Five of these stand on a drone's deck, just inside the rim of its canopy. They locate the canopy and take its thumb screws. Datum: outer edge of the canopy's rim, x outward, z up.
- Deck: at z -2, 2 mm thick, with 2.9 mm tapping screws, 13 long, from below at x -10, y ±7.
- Canopy: skin 1.6 thick, leaning inward by 10°.
- Thumb screw: M3, square to the skin, 5.5 above the rim; it reaches 4.4 behind the skin and is undone at every battery change.
- A foam seal runs under the rim. It is 3 high when free, squeezed to 2, and reaches inward to about x -3.
- Rain may get as far as the seal.
- 200 a year.

The face that matters leans by 10°, and the thumb screw's hole is square to it. Printing in PA12 makes both at no extra cost, and 200 a year don't justify a mould.

The outer face follows the inside of the skin, so the canopy centres itself as it comes down. The block is 22 wide, reaches 14.5 inboard and stands 12 above the deck, which gives the tapping screws 11 mm of grip in 2.3 pilot holes.

Nylon threads would wear out under daily use, so the M3 screw gets a brass insert, melted into a 4 mm hole 7 deep. The pilots lie 7 to either side, clear of it.

Low on the outside a rebate steps back to x -3.5 and up to 3.3 above the deck. Even the free foam, at 3, passes under it, so the block doesn't pinch the seal. The top edges are chamfered by 1.

The model, in CadQuery:

```python
"""Canopy block. Origin on the canopy's rim, x outward."""

import math
import cadquery as cq

INSERT_D, INSERT_L = 4, 5  # M3 heat-set insert
CANOPY_T = 1.6
SEAL, SEAL_FITTED = (4, 3), 2  # foam strip between deck and rim
SKIRT_DRAFT = 10
CANOPY_SCREW_H = 5.5
BLOCK, BLOCK_SCREWS, BLOCK_PILOT, BLOCK_REBATE = (14.5, 22, 10), [(-10, -7), (-10, 7)], 2.3, 3.5
SHELL_GAP = 0.3
ON_SKIRT = cq.Plane(
    origin=(-CANOPY_SCREW_H * math.tan(math.radians(SKIRT_DRAFT)), 0, CANOPY_SCREW_H),
    xDir=(0, 1, 0),
    normal=(math.cos(math.radians(SKIRT_DRAFT)), 0, math.sin(math.radians(SKIRT_DRAFT))),
)  # z out of the skirt

face, lean, rebate = -CANOPY_T / math.cos(math.radians(SKIRT_DRAFT)), math.tan(math.radians(SKIRT_DRAFT)), SEAL[1] - SEAL_FITTED + SHELL_GAP

block = (
    cq.Workplane("XZ")
    .polyline([
        (-BLOCK_REBATE, -SEAL_FITTED),
        (-BLOCK_REBATE, rebate),
        (face - rebate * lean, rebate),
        (face - BLOCK[2] * lean, BLOCK[2]),
        (-BLOCK[0], BLOCK[2]),
        (-BLOCK[0], -SEAL_FITTED),
    ])
    .close()
    .extrude(BLOCK[1] / 2, both=True)
    .faces(">Z").edges().chamfer(1)
)
bore = cq.Workplane(ON_SKIRT).workplane(offset=-CANOPY_T).circle(INSERT_D / 2).extrude(-(INSERT_L + 2))
pilots = cq.Workplane("XY").pushPoints(BLOCK_SCREWS).circle(BLOCK_PILOT / 2).extrude(BLOCK[2], both=True)

result = block.cut(bore).cut(pilots)
```
